Each of the three belt drums in a cleanroom hoist needs a piece that holds the belt's inner end and fills the drum's core out again, so that the following turns wind evenly; that makes 900 a year. The core is 60 mm in diameter between flanges 21 mm apart and has a flat 24 mm from its axis, with two M3 threads on the belt's centreline, 12 mm apart round the drum. The belt is 20 mm wide and 0.8 mm thick, lies on the flat under this piece and then winds over it, can pull with 743 N if the gripper snags at its middle, and always keeps at least two turns on the drum.

The piece is a slice of the drum's own circle. It is milled to that section from 6061 plate, then tumbled, so that no sharp edge presses into the belt.

Its back is flat and clamps the belt, 24.8 mm from the axis. Its outside follows the 30 mm radius of the core, with the crown cut flat 1 mm lower. It is 20 mm wide, like the belt, which leaves 0.5 mm to each flange. Along the belt it measures 28 mm. Carried on to the full chord of 34 mm, it would run out to knife edges; here the ends are still 1.7 mm thick.

Two M3 countersunk screws are enough, because the turns that stay on the drum hold most of the pull. With an assumed friction of 0.2, two turns reduce 743 N to 743/e^(0.2 x 4π) = 60 N. The countersinks are deep enough to put the heads 1.2 mm below the flat crown, clear of the belt that winds over them.

The model, in OpenSCAD:

```openscad
// Drum clamp. Makes the drum's core round again over the belt's end.

$fn = 96;
eps = 0.01;

M3 = 3;
M3_CLEAR = 3.4;
BELT_W = 20;
BELT_T = 0.8;
DRUM_CORE = 60;
DRUM_FLAT = 24;
DRUM_CLAMP_HOLES = [-6, 6];  // along y

face = -DRUM_FLAT - BELT_T;

// Cuts a cone of 90 degrees between two diameters, along +x.
module funnel(wide, narrow, mouth) {
    translate([mouth, 0, 0])
        rotate([0, 90, 0])
            cylinder(h = (wide - narrow) / 2, d1 = wide, d2 = narrow);
}

// Through hole for an ISO 10642 head that ends at face; the cone runs on so far above it.
module countersink(size, clear, face, back, sunk = 0) {
    translate([face, 0, 0])
        rotate([0, 90, 0])
            cylinder(h = back - face + eps, d = clear);
    funnel(2.24 * size + 2 * sunk, size, face - sunk);
}

difference() {
    linear_extrude(height = BELT_W, center = true)
        intersection() {
            circle(d = DRUM_CORE, $fn = 360);
            translate([1 - DRUM_CORE / 2, -14])
                square([face - (1 - DRUM_CORE / 2), 28]);
        }
    for (y = DRUM_CLAMP_HOLES)
        translate([0, y, 0])
            countersink(M3, M3_CLEAR, face - 3, face, sunk = 1.5);
}
```
